The plunger of a tripping magnet needs a pin that reaches through the fixed core and hits a latch post. Distances run along the axis from the plunger's end face, which has a bore 1.5 mm wide and 3.2 mm deep. A return spring, 3.4 mm outside and 2.8 mm inside, pushes the plunger back from 0.8 mm above that face. The core begins 3.5 mm away with a 3.8 mm bore, which houses the spring and must take whatever seats it as the plunger closes. The core's 2.6 mm hole lies 8.8 to 11.9 mm away, and the post's near side is 12.85 mm away. The plunger moves 3.5 mm, and the pin must not weaken the magnet's pull across the gap. With the iron saturated at 2 T the pull reaches 42 N. The breaker line uses 900,000 of these a year.

A steel pin would carry flux across the working gap and rob the plunger of pull, so the striker is moulded in PBT-GF30 V0.

It ends 12.3 mm from the plunger's face. That leaves 0.55 mm to the post, so the latch is not touched at rest and most of the stroke remains for the blow. The pin tapers from 2.4 to 2.16 mm, which is its draft, and clears the core's hole by about 0.15 mm all round. At 42 N its thin end sees 11 MPa.

A collar 3.4 mm wide and 0.8 mm thick sits on the plunger and seats the spring. Below it a 3 mm spigot of 1.4 mm diameter has three ribs that measure 1.7 mm across. They crush in the 1.5 mm bore and hold the pin without glue. The mould parts at the collar.

The model, in OpenSCAD:

```openscad
// Striker. Z runs from the spigot's end toward the post; the plunger's end face lies at Z = 3.

$fn = 96;

PLAY = 0.1;
PIN_D = 1.5;
CRUSH = 0.2;
RIB_D = 0.6;
STRIKER = [[0, 3], [1.7, 3], [1.7, 3.8], [1.2, 3.8], [1.08, 15.3], [0, 15.3]];
EPS = 0.01;

// Peg for a hole of size d, with three crush ribs.
module ribbed(d) {
    circle(d = d - PLAY);
    for (a = [0, 120, 240])
        rotate(a)
            translate([(d + CRUSH - RIB_D) / 2, 0])
                circle(d = RIB_D);
}

// Its spigot is pressed into the plunger up to the collar, which seats the core spring
union() {
    rotate_extrude()
        polygon(STRIKER);
    linear_extrude(3 + EPS)
        ribbed(PIN_D);
}
```
